When our three-pole breaker interrupts a 10 kA fault at 415 V, an arc burns between the parting contacts. A stack of eight identical plates per pole, at 3 mm pitch, has to draw it in, split it and cool it. Please design the plate.

Measure from the centre of the fixed contact, positive toward the vent. That contact is 7.5 mm long and 5 mm wide, and stands up into the level of the lowest plate. The moving arm, 3.04 mm thick, swings up through the whole stack; its nose reaches +4.4 mm. A vent baffle stands at +18 mm, and gas must get to it.

The plates hang between two insulating walls, 0.8 mm thick and 14.8 mm apart inside, running from -3.1 to +17.1 mm. Their slots will be cut 0.2 mm larger than whatever passes through. The pocket outside the walls is 17.4 mm wide. Plates must stay put in the blast. We need 4.8 million a year.

Steel is used because it is magnetic: the arc's own field pulls it into a notch in the plate. The plate is blanked from 0.91 mm DC01, which leaves 2.09 mm between plates, and nickel plated against rust.

The notch is 13 mm deep. Its wide part clears the fixed contact by about 1.3 mm and the arm's nose by 1.8 mm. It then narrows to 1.4 mm, leading the arc away from the contacts. Behind it, 5.5 mm of solid steel joins the two legs. The back edge stops 2.5 mm short of the baffle, so gas can spread to the vents.

One tab on one side and two on the other keep the plate from turning. Their ends are staked from 2.85 to 3.6 mm wide, too wide for the slots, and measure 17.1 mm overall in the 17.4 mm pocket.

Every second plate is turned over, so neighbouring heads are staggered. That puts 2.8 mm between them instead of 2.1 mm, with one blanking die for all.

The model, in build123d:

```python
"""Arc plate. The origin lies 7 mm from the fixed contact's centre, toward the vent; +X points back to the contact, away from the vent."""

from build123d import *

THIN = 0.91
FIBRE_T = 0.8
CHUTE_W = 14.8
TAB_X = 5.5
TAB_W = 2.85


def outline(*corners, r=0, mode=Mode.ADD):
    """A polygon with rounded corners, for a sketch."""
    with BuildSketch(mode=Mode.PRIVATE) as polygon:
        Polygon(*corners, align=None)
        if r:
            fillet(polygon.vertices(), r)
    add(polygon.sketch, mode=mode)


staked = True

half, tabs = CHUTE_W / 2, ((0, 1), (-TAB_X, -1), (TAB_X, -1))
head, height = (3.6, 0.35) if staked else (TAB_W, 0.44)
with BuildPart() as plate:
    with BuildSketch():
        outline((-8.5, -half), (10, -half), (10, -4.2), (3, -3.8), (-3, -0.7), (-3, 0.7), (3, 3.8), (10, 4.2), (10, half), (-8.5, half), r=0.5)
        with Locations([(x, side * half) for x, side in tabs]):
            Rectangle(TAB_W, 2 * FIBRE_T)
        with Locations([(x, side * (half + FIBRE_T + height / 2)) for x, side in tabs]):
            Rectangle(head, height)
    extrude(amount=THIN / 2, both=True)

result = plate.part
```
